This part closes 220 mm of cable channel, hinging on either rim and latching on the other; 100,000 a year.

Measure from the channel's mid-plane and level ledges:

- Each ledge carries a J-shaped rim, 12.4 mm high, curling outward; its lip's outer face is at 61.65 mm.
- The lip's round end, radius 1.65 mm, is centred 4.9 mm up; the J's back is a concentric arc, radius 7.95 mm.
- The slot below each lip is 3.2 mm high. The walls' outer faces are at 64.15 mm.
- Walls give 1 mm under 3 to 10 N.
- Shut, stay within 22 mm height and 6 mm past the walls. Weigh 150 g at most.
- Stay open from 30° to 90°.
- Open within 35 N; stay latched under 30 N sideways, and hinged under 200 N.
- Sink 2 mm at most under 20 N along the middle.
- Insulating, yellow throughout, UL 94 V-0, 50 °C.

Both rims run straight, so one constant section can do every job. I extrude it in rigid yellow PVC, which insulates, is available to V-0 and flexes enough to clip.

The 2.4 mm web sags 1.1 mm under 20 N and keeps the mass at 130 g. On the hinge side, a hook leaning in 4° bears on the lip's round end, with a toe reaching 2 mm beneath. An S-shaped flange, 1.4 mm thick at its root and 1.0 mm below, presses on the J's back. The free gap between them is 8.7 mm for a 9.6 mm rim. That 0.9 mm preload gives the friction that holds the cover open.

The latch nose has 45° faces above and below, so it slides both in and out. A rib 4.4 mm long gives the finger a hold within the 6 mm overhang. The guide leg meets the J after 1.5 mm of sideways travel, before the nose's 2.25 mm reach is used up.

CAD program (CadQuery, mm):

```python
"""Cover."""

import math
import cadquery as cq

LENGTH = 220  # a short cut length of the profile
HEIGHT = 19.7
WALL = 2.4
SHOULDER_R = 9.6
ROOT_R = 0.7  # fillets at the roots of the rib, the latch toe and the inner legs
RIM_SPAN = 123.3  # over both lips
RIM_WIDTH = 9.6  # from the lip's face to the back of the J
LIP_Z = 4.9  # centre of the lip's end
RIM_PLAY = 0.6  # the hooks' inner span is so much wider
HINGE_LEAN = 4  # degrees inward, so that it bears on the lip's end alone and the shut cover stays down
HINGE_TOE = 2  # reach under the lip
HINGE_HEEL_R = 3
LATCH_TOE = 2.8  # from the hook's inner face to the nose's corner; short, to land outside the J's crown
LATCH_LEAD = 2.4  # width of the lead-in
LATCH_HEEL_R = 6
NOSE_R = 0.6
FOOT_R = 1
RIB_REACH = 4.4
RIB_THICK = 2
RIB_Z = 7.5
LEG_ROOT = 1.4  # they taper from here over their drop, which spreads the strain
LEG_THICK = 1
LEG_R = 5
FLANGE_PRELOAD = 0.9  # the spring flange at the hinge is drawn free, so far into the back of the J
FLANGE_DROP = 5
FLANGE_BOW = 38  # degrees toward the hook
FLANGE_CURL = 75  # degrees away from it, the lead-in
GUIDE_INSET = 13.6  # guide leg at the latch: the rim passes freely between its tip and the nose
GUIDE_DROP = 8  # long, to meet the back of the J too steeply to climb it
GUIDE_FLARE = 20
INSIDE = (RIM_SPAN + RIM_PLAY) / 2
SIDE = INSIDE + WALL
UNDER = HEIGHT - WALL
HOOK_Y = SIDE - WALL / 2  # centre line of the main wall
WEB_Z = HEIGHT - WALL / 2
TOE_Z = WALL / 2
SHOULDER_Z = HEIGHT - SHOULDER_R
LEAN = math.tan(math.radians(HINGE_LEAN))
LIP_Y = INSIDE - (SHOULDER_Z - LIP_Z) * LEAN  # where the hinge hook bears on its lip
BELLY = 2 * LEG_R * (1 - math.cos(math.radians(FLANGE_BOW))) + LEG_THICK / 2
FLANGE_Y = LIP_Y - RIM_WIDTH + FLANGE_PRELOAD - BELLY
GUIDE_Y = -SIDE + GUIDE_INSET
NOSE_Y = -INSIDE + LATCH_TOE
FOOT_Y = NOSE_Y - LATCH_LEAD
FOOT_Z = FOOT_R * (1 - math.sqrt(2))  # once rounded, the foot stands at z = 0
NOSE_Z = FOOT_Z + LATCH_LEAD


def main_wall():
    """Latch hook, web and hinge hook: one even wall."""
    cos, sin = math.cos(math.radians(HINGE_LEAN)), math.sin(math.radians(HINGE_LEAN))
    shoulder_r = SHOULDER_R - WALL / 2
    heel_r = HINGE_HEEL_R - WALL / 2
    # Centres of the hinge hook's two bends
    shoulder_y = HOOK_Y - shoulder_r / cos
    heel_z = TOE_Z + heel_r
    heel_y = HOOK_Y - (SHOULDER_Z - heel_z) * LEAN - heel_r / cos
    return (
        cq.Workplane("YZ")
        .moveTo(-HOOK_Y, RIB_Z)
        .lineTo(-HOOK_Y, SHOULDER_Z)
        .tangentArcPoint((-HOOK_Y + shoulder_r, WEB_Z), relative=False)
        .lineTo(shoulder_y, WEB_Z)
        .tangentArcPoint((shoulder_y + shoulder_r * cos, SHOULDER_Z - shoulder_r * sin), relative=False)
        .lineTo(heel_y + heel_r * cos, heel_z - heel_r * sin)
        .tangentArcPoint((heel_y, TOE_Z), relative=False)
        .lineTo(LIP_Y - HINGE_TOE + WALL / 2, TOE_Z)
        .offset2D(WALL / 2)
        .extrude(LENGTH / 2, both=True)
    )


def leg(y, drop, *bends):
    """A round-tipped leg that tapers down from the web at y, then curves through each bend."""
    strip = cq.Workplane("YZ").moveTo(y, WEB_Z).lineTo(y, UNDER - drop)
    heading = -math.pi / 2
    for angle in bends:
        start, heading = heading, heading + math.radians(angle)
        r = math.copysign(LEG_R, angle)
        strip = strip.tangentArcPoint(
            (r * (math.sin(heading) - math.sin(start)), r * (math.cos(start) - math.cos(heading)))
        )
    strip = strip.offset2D(LEG_THICK / 2).extrude(LENGTH / 2, both=True)
    taper = (
        cq.Workplane("YZ", origin=(0, y, UNDER))
        .polyline([(-LEG_ROOT / 2, 0), (-LEG_THICK / 2, -drop), (LEG_THICK / 2, -drop), (LEG_ROOT / 2, 0)])
        .close()
        .extrude(LENGTH / 2, both=True)
    )
    return strip.union(taper)


def latch_toe():
    """The latch hook below its rib: heel, foot, lead-in, nose and ramp."""
    corners = {(-SIDE, FOOT_Z + FOOT_Y + SIDE): LATCH_HEEL_R, (FOOT_Y, FOOT_Z): FOOT_R,
               (NOSE_Y, NOSE_Z): NOSE_R, (-INSIDE, NOSE_Z + LATCH_TOE): ROOT_R}
    toe = (
        cq.Workplane("YZ")
        .polyline([(-SIDE, RIB_Z), *corners, (-INSIDE, RIB_Z)])
        .close()
        .extrude(LENGTH / 2, both=True)
    )
    for (y, z), radius in corners.items():
        toe = toe.edges("|X").edges(cq.selectors.NearestToPointSelector((0, y, z))).fillet(radius)
    return toe


cover = main_wall().union(latch_toe())

# Finger rib
rib = (
    cq.Workplane("YZ")
    .center(-SIDE - RIB_REACH + (RIB_REACH + RIB_THICK) / 2, RIB_Z)
    .slot2D(RIB_REACH + RIB_THICK, RIB_THICK)
    .extrude(LENGTH / 2, both=True)
)
rib_corners = cq.selectors.BoxSelector(
    (-1, -SIDE - ROOT_R, RIB_Z - RIB_THICK / 2 - ROOT_R),
    (1, -HOOK_Y, RIB_Z + RIB_THICK / 2 + ROOT_R),
)
cover = cover.union(rib).edges("|X").edges(rib_corners).fillet(ROOT_R)

# Spring flange and guide leg
cover = cover.union(leg(FLANGE_Y, FLANGE_DROP, FLANGE_BOW, -FLANGE_BOW - FLANGE_CURL))
cover = cover.union(leg(GUIDE_Y, GUIDE_DROP, GUIDE_FLARE))
web_corners = cq.selectors.BoxSelector(
    (-1, -HOOK_Y + SHOULDER_R, UNDER - ROOT_R),
    (1, HOOK_Y - SHOULDER_R, WEB_Z),
)
cover = cover.edges("|X").edges(web_corners).fillet(ROOT_R)

result = cover
```
